We need 1,200 bases a year for a floor-mounted robot arm; each carries all that swivels and leads cables out to a box behind. With the deck face and swivel axis as datum, four M16 bolts on a 335 mm square and two 12 mm dowels at x ±130, y 170 hold it, a reducer's output face, 164 across with twelve M12 threads on a 140 circle, sits 59 up, a 396 mm disc turns 188 up against a rubber strip at 390 diameter, and the connector box fits 208 behind with four M6 on 246 x 96 round a 220 x 100 opening, centred 95 up. Two looms of up to 17 mm roll round the reducer at 140 and 177 radius from a clamp at 152, a sliding stop with end blocks lies at the rear between radii 212 and 254 and brings 40 kN, the arm tips the base with up to about 3,500 N m, and coolant drips on it.

The base is asked to be stiff, to hold a ring of cable and to take a blow at its rim. A round pot does all three, and cast iron suits it: one sand casting gives pot, pedestal, box face and stop ear.

The pot's wall is about 10 mm. Its bore of 376 and a pedestal of 200 at the foot leave a ring 88 mm wide for the looms. The reducer sits in a 5 mm recess on the pedestal, 64 high, and its screws come up from below with their heads sunk 14 into the sole.

Tipping toward a corner is the worst case and puts 3,500 / (0.335 x √2) = 7.4 kN on one bolt, light work for M16 in a foot 20 thick.

At the rear an ear reaches out to 274 mm. Its groove is 6 deep and guides the stop, and solid iron under the end blocks takes their M12 threads. Holes drain both groove and pot. Sole, dowel holes and datum faces are milled in one set-up, so that they agree.

CAD program (FreeCAD, mm):

```python
"""Base."""

import FreeCAD as App
import Part
from FreeCAD import Vector
from math import cos, radians, sin, sqrt, tan

OVERRUN = 1  # degrees from a limit of swivel, shoulder or elbow to its buffer
STOCK = 3  # machining allowance on castings
PITCH = {3: 0.5, 4: 0.7, 5: 0.8, 6: 1, 8: 1.25, 10: 1.5, 12: 1.75, 16: 2}
CLEARANCE = {3: 3.4, 4: 4.5, 5: 5.5, 6: 6.6, 8: 9, 10: 11, 12: 13.5, 16: 18}
CAP_HEAD = {3: (5.5, 2.5), 4: (7, 3), 5: (8.5, 4), 6: (10, 5), 8: (13, 6), 10: (16, 8), 12: (18, 10), 16: (24, 14)}  # ISO 4762: head, key
WAYS = {"+X": (1, 0, 0), "-X": (-1, 0, 0), "+Y": (0, 1, 0), "-Y": (0, -1, 0), "+Z": (0, 0, 1), "-Z": (0, 0, -1)}


def side(way, x=0, y=0, z=0):
    """A place at x, y, z whose z points that way. Its x is the piece's x, or the piece's y if it looks along x."""
    x_dir = Vector(0, 1, 0) if "X" in way else Vector(1, 0, 0)
    z_dir = Vector(*WAYS[way])
    return App.Placement(Vector(x, y, z), App.Rotation(x_dir, z_dir.cross(x_dir), z_dir, "ZXY"))


def pos(x, y, z=0):
    return App.Placement(Vector(x, y, z), App.Rotation())


def up(z):
    return pos(0, 0, z)


def spin(angle):
    return App.Placement(Vector(0, 0, 0), App.Rotation(Vector(0, 0, 1), angle))


def put(shape, at):
    return shape.transformed(at.toMatrix())


def polar(r, angle):
    return r * cos(radians(angle)), r * sin(radians(angle))


def circle_of(count, d, first=0):
    return [polar(d / 2, first + 360 * k / count) for k in range(count)]


def corners_of(width, height):
    return [(i * width / 2, j * height / 2) for i, j in ((1, 1), (-1, 1), (-1, -1), (1, -1))]


def pair_of(apart):
    return [(-apart / 2, 0), (apart / 2, 0)]


def line(start, end):
    return Part.LineSegment(start, end).toShape()


def arc(start, middle, end):
    return Part.Arc(start, middle, end).toShape()


def eased(points):
    """Corners (x, y, radius) as [start, middle, end] of their arcs, or as [corner] if sharp."""
    out = []
    for k, point in enumerate(points):
        here, radius = Vector(point[0], point[1], 0), point[2] if len(point) > 2 else 0
        if not radius:
            out.append([here])
            continue
        before, after = points[k - 1], points[(k + 1) % len(points)]
        back = (Vector(before[0], before[1], 0) - here).normalize()
        on = (Vector(after[0], after[1], 0) - here).normalize()
        half = back.getAngle(on) / 2
        reach = radius / tan(half)
        middle = here + (back + on).normalize() * (radius / sin(half) - radius)
        out.append([here + back * reach, middle, here + on * reach])
    return out


def contour(points):
    """A face through corners (x, y, radius)."""
    bends, edges = eased(points), []
    for bend, following in zip(bends, bends[1:] + bends[:1]):
        if len(bend) == 3:
            edges.append(arc(*bend))
        edges.append(line(bend[-1], following[0]))
    return Part.Face(Part.Wire(edges))


def turn(profile):
    """Revolves corners (diameter, z, radius) about z."""
    face = contour([(d / 2, *rest) for d, *rest in profile])
    face.rotate(Vector(0, 0, 0), Vector(1, 0, 0), 90)
    return face.revolve(Vector(0, 0, 0), Vector(0, 0, 1), 360)


def oblong(width, height, radius=0):
    return contour([(x, y, radius) for x, y in corners_of(width, height)])


def band(inner, outer, half, run, radius):
    """A face between two radii, half degrees to either side of +x. Its ends run straight on, and have round corners."""
    def spot(r, along, way):
        x, y = polar(r, half)
        dx, dy = polar(along, half + 90)
        return Vector(x + dx, way * (y + dy), 0)

    bend = radius * (1 - sqrt(0.5))
    spots = [
        (inner, 0), (inner, run - radius), (inner + bend, run - bend), (inner + radius, run),
        (outer - radius, run), (outer - bend, run - bend), (outer, run - radius), (outer, 0),
    ]
    edges = []
    for way, r, order in ((-1, outer, spots), (1, inner, spots[::-1])):
        p = [spot(*at, way) for at in order]
        edges += [line(p[0], p[1]), arc(*p[1:4]), line(p[3], p[4]), arc(*p[4:7]), line(p[6], p[7])]
        edges.append(arc(p[7], Vector(r, 0, 0), spot(r, 0, -way)))
    return Part.Face(Part.Wire(edges))


def pad(width, height, radius, at, length, taper=0):
    foot = oblong(width, height, radius)
    if not taper:
        return put(foot.extrude(Vector(0, 0, length)), at)
    draft = length * tan(radians(taper))
    top = oblong(width - 2 * draft, height - 2 * draft, radius - draft).translated(Vector(0, 0, length))
    return put(Part.makeLoft([foot.OuterWire, top.OuterWire], True, True), at)


def block(xs, ys, zs, radius):
    """A box between limits, with all its edges rounded."""
    box = Part.makeBox(xs[1] - xs[0], ys[1] - ys[0], zs[1] - zs[0], Vector(xs[0], ys[0], zs[0]))
    return box.makeFillet(radius, box.Edges)


# Each of these gives a list of tools that are cut from the casting.
def flat(at, width, height, over=STOCK + 1):
    return [pad(width, height, 0, at, over)]


def bore(at, d, depth, lead=0, over=1):
    mouth = [(d + 2 * lead, over), (d + 2 * lead, 0), (d, -lead)] if lead else [(d, over)]
    return [put(turn([(0, over), *mouth, (d, -depth), (0, -depth)]), at)]


def track(at, inside, outside, depth, over=1):
    return [put(turn([(inside, -depth), (outside, -depth), (outside, over), (inside, over)]), at)]


def drilled(at, spots, profile):
    tool = turn(profile)
    return [put(tool, at * pos(x, y)) for x, y in spots]


def holes(at, spots, d, depth, seat=None, over=1):
    mouth = [(seat[0], over), (seat[0], -seat[1]), (d, -seat[1])] if seat else [(d, over)]
    return drilled(at, spots, [(0, over), *mouth, (d, -depth), (0, -depth)])


def tapped(at, spots, size, depth, through=False):
    if through:
        return holes(at, spots, size, depth)
    core, floor = size - PITCH[size], depth + 2 * PITCH[size]
    return drilled(at, spots, [(0, 1), (size, 1), (size, -depth), (core, -depth), (core, -floor), (0, -floor - core / 2 / tan(radians(70)))])


def passing(at, spots, size, depth, sunk):
    """Clearance holes for cap screws, counterbored."""
    return holes(at, spots, CLEARANCE[size], depth, (CAP_HEAD[size][0] + (1 if size < 8 else 2), sunk))


def blind(at, d, depth):
    """One drilled hole that ends in the drill's point."""
    return drilled(at, [(0, 0)], [(0, 1), (d, 1), (d, -depth), (0, -depth - d / 2 / tan(radians(70)))])


BUFFER = (32, 50, 2)
MAIN_GEAR = {"carrier": 164, "out_circle": 140, "out_screws": 12, "out_screw": 12}

FOOT, FOOT_THICK, ANCHOR_SQUARE, DATUM = 375, 20, 335, 200
POT, RIM, RIM_TOP, POT_FLOOR, PEDESTAL = 400, 442, 185, 16, 64
PEDESTAL_RECESS = 5
BOX_WIDTH = 292
BOX_HEIGHT = 144
BOX_MIDDLE = 95
BOX_FRONT = -208
BOX_WINDOW = (220, 100)
LOOP_RADIUS = 152
BASE_CLAMP, BASE_EARTH = (spin(angle) * pos(LOOP_RADIUS, 0, POT_FLOOR) for angle in (125, 205))
POT_BORE = POT - 24
POT_DRAFT = 0.02
POT_FILLET = 9
DOG_OUT, DOG_WIDTH = 210, 54
POST_ANGLE = 10.5
SLIDER_TRAVEL = POST_ANGLE + OVERRUN
BLOCK_FROM = BUFFER[1] - DOG_WIDTH / 2
BLOCK_LENGTH = 40
BLOCK_SCREW = (23, 0)
STOP_AT = up(RIM_TOP) * spin(180)
STOP_INNER, STOP_OUTER, STOP_DEPTH = 212, 254, 6
STOP_HALF = SLIDER_TRAVEL + POST_ANGLE
STOP_RUN = BLOCK_FROM + BLOCK_LENGTH
STOP_SLIDER = STOP_AT * up(-STOP_DEPTH)
STOP_GROOVE = put(band(STOP_INNER, STOP_OUTER, STOP_HALF, STOP_RUN, 9).extrude(Vector(0, 0, STOP_DEPTH + 1)), STOP_SLIDER)
STOP_BLOCKS = [STOP_SLIDER * spin(way * STOP_HALF) * pos((STOP_INNER + STOP_OUTER) / 2, way * BLOCK_FROM) * spin(way * 90) for way in (1, -1)]
EAR_OUT = 274
EAR_THICK = 16
ZERO_PIN, SWIVEL_ZERO = 5, DOG_OUT - 6  # at the zero of swivel and shoulder a pin goes through a hole in each link
BOX_SCREWS = corners_of(246, 96)
BASE_CUTS = {
    "sole": flat(side("-Z"), 440, 420),
    "carrier screws": passing(side("-Z"), circle_of(MAIN_GEAR["out_screws"], MAIN_GEAR["out_circle"], 180 / MAIN_GEAR["out_screws"]), MAIN_GEAR["out_screw"], PEDESTAL + STOCK, sunk=14),
    "dowels": holes(side("-Z"), [(-130, -170), (130, -170)], 12, FOOT_THICK),
    "clamp": tapped(BASE_CLAMP * side("-Z", z=-POT_FLOOR), [(0, 0)], 6, POT_FLOOR, True),
    "earth": tapped(BASE_EARTH * side("-Z", z=-POT_FLOOR), [(0, 0)], 5, POT_FLOOR, True),
    "drain": blind(spin(104) * side("+X", POT / 2 - 1, 0, POT_FLOOR + 4.5), 10, 28),
    "rim": flat(pos((RIM / 2 - EAR_OUT) / 2, 0, RIM_TOP), RIM / 2 + EAR_OUT + 4, RIM + 4),
    "pedestal": bore(up(PEDESTAL), 204, 0, over=STOCK + 1),
    "carrier spigot": bore(up(PEDESTAL), MAIN_GEAR["carrier"], PEDESTAL_RECESS, 0.5),
    "limiter holes": tapped(up(RIM_TOP), circle_of(12, 422, -135)[:-2], 8, 8),
    "seal groove": track(up(RIM_TOP), 385, 395, 4),
    "stop groove": [STOP_GROOVE],
    **{f"stop block {k}": tapped(at, [BLOCK_SCREW], 12, 25) for k, at in enumerate(STOP_BLOCKS, 1)},
    "groove drains": holes(STOP_SLIDER, [polar(STOP_OUTER - 10, way * (STOP_HALF - 3)) for way in (1, -1)], 12, EAR_THICK - STOP_DEPTH),
    "keeper screws": tapped(STOP_AT, [polar(264, angle) for angle in (-12, 0, 12)], 6, EAR_THICK, True),
    "zero hole": blind(pos(SWIVEL_ZERO, 0, RIM_TOP), ZERO_PIN, 8),
    "front holes": tapped(side("+X", DATUM + 1, 0, 24), pair_of(108), 8, 10),
    "anchors": holes(side("-Z"), corners_of(ANCHOR_SQUARE, ANCHOR_SQUARE), 18, FOOT_THICK),
    "box face": flat(side("-X", BOX_FRONT, 0, BOX_MIDDLE - 5), BOX_WIDTH + 20, BOX_HEIGHT + 12),
    "box screws": tapped(side("-X", BOX_FRONT, 0, BOX_MIDDLE), BOX_SCREWS, 6, 14),
    "front datum": flat(side("+X", DATUM + 1, 0, 18), 170, 46),
    "side datum": flat(side("+Y", 0, DATUM + 1, 10), 70, 30),
}


def base_outside():
    pot = turn([(0, -STOCK), (POT - 4, -STOCK), (POT - 2, FOOT_THICK + 2), (POT - 2, 169, 5), (RIM, 169, 3), (RIM - 1.5, RIM_TOP + STOCK), (0, RIM_TOP + STOCK)])
    ear = Part.makeLoft([
        band(POT / 2 - 20, EAR_OUT - draft, STOP_HALF, STOP_RUN + 14 - draft, 30).translated(Vector(0, 0, z)).OuterWire
        for z, draft in ((-EAR_THICK, 0), (STOCK, 0.7))
    ], True, True)
    parts = [
        pad(FOOT, FOOT, 20, side("-Z", z=FOOT_THICK), FOOT_THICK + STOCK, 2),
        put(ear, STOP_AT),  # ear for the swivel stop, between the rear anchor bolts
        block((BOX_FRONT + 1, -120), (-BOX_WIDTH / 2 - 8, BOX_WIDTH / 2 + 8), (138, 176), 3),  # solid iron under the stop's blocks
        pad(60, 160, 6, side("-Z", DATUM - 26, 0, 36), 36 + STOCK, 1.5),
        pad(60, 40, 4, side("-Z", 0, DATUM - 16, FOOT_THICK), FOOT_THICK + STOCK, 2),
        pad(BOX_WIDTH, BOX_HEIGHT + 10, 10, side("+X", BOX_FRONT - STOCK, 0, BOX_MIDDLE - 5), 90),
    ]
    for part in parts:
        pot = pot.fuse(part).removeSplitter()
    return pot


def pot_wall(z):
    return POT_BORE + POT_DRAFT * (z - POT_FLOOR), z


def base_room():
    room = turn([(0, 24), (84, 24, 5), (92, PEDESTAL + STOCK), (192, PEDESTAL + STOCK), (200, POT_FLOOR, 14), (POT_BORE, POT_FLOOR, POT_FILLET), pot_wall(RIM_TOP + 30), (0, RIM_TOP + 30)])
    window = pad(*BOX_WINDOW, 16, side("+X", BOX_FRONT - 30, 0, BOX_MIDDLE), 110)
    return room.fuse(window).removeSplitter()


piece = base_outside().cut(base_room()).removeSplitter()
tools = [tool for cut in BASE_CUTS.values() for tool in cut]

result = piece.cut(tools).removeSplitter()
Part.show(result)
```
